A rectangular frame on top of a scissor lift carries a tilting deck. This is its end member, and the same piece closes front and rear.

The frame's middle is the datum. The side members are tubes 30 wide and 50 high, with their outer faces 276 to each side. The frame's corners should be closed, flush and watertight.

At the front, deck hinges stand on the member's top at 157 to each side, with their pins 30 above it. If the tilting drive jams, each hinge is pulled backwards with 2.1 kN. At the rear, three short posts at -157, 0 and 157 carry the lowered deck. At both ends the member itself lands on two 30 mm posts at ±150.

It works outdoors and is painted after welding. Keep the mass down. 120 a year.

The hinge pull both bends the member backwards and twists it, since the pins stand above it. A closed tube resists both, where a channel would twist. I use the side members' own outline, 30 x 50, so that top and bottom come out flush, in S235 with a 2 mm wall.

Between the side members' middles, 2.1 kN at 104 mm gives about 215 N m, or 75 MPa across the narrow way. The pins' 55 mm above the tube's middle adds a twist of about 115 N m, some 21 MPa in shear.

The tube is 552 long on its outer side and cut at 45 degrees at both ends. The corners then close without caps, and the weld seals them.

It has no holes, which keeps water out, and hinges and posts are welded to its flat faces. So one piece serves as front and rear, and a saw is all it needs.

The model, in build123d:

```python
"""Upper end, about its own middle: its length runs along z, its height along y, and its longer, outer side faces -x."""

from build123d import *

SIDES = ENDS = (-1, 1)
FRAME_TUBE = (30, 50, 2, 3)
UPPER_X = 276


def tube_section(size, z=0):
    wide, high, wall, radius = size
    with BuildSketch(Plane.XY.offset(z)) as section:
        RectangleRounded(wide, high, radius)
        RectangleRounded(wide - 2 * wall, high - 2 * wall, radius - wall, mode=Mode.SUBTRACT)
    return section.sketch


size = FRAME_TUBE
half = UPPER_X
across = FRAME_TUBE[0]

with BuildPart() as tube:
    extrude(tube_section(size), half, both=True)
    for end in ENDS:
        split(bisect_by=Plane((-size[0] / 2, 0, end * half), z_dir=(across, 0, end * size[0])), keep=Keep.BOTTOM)

result = tube.part
```
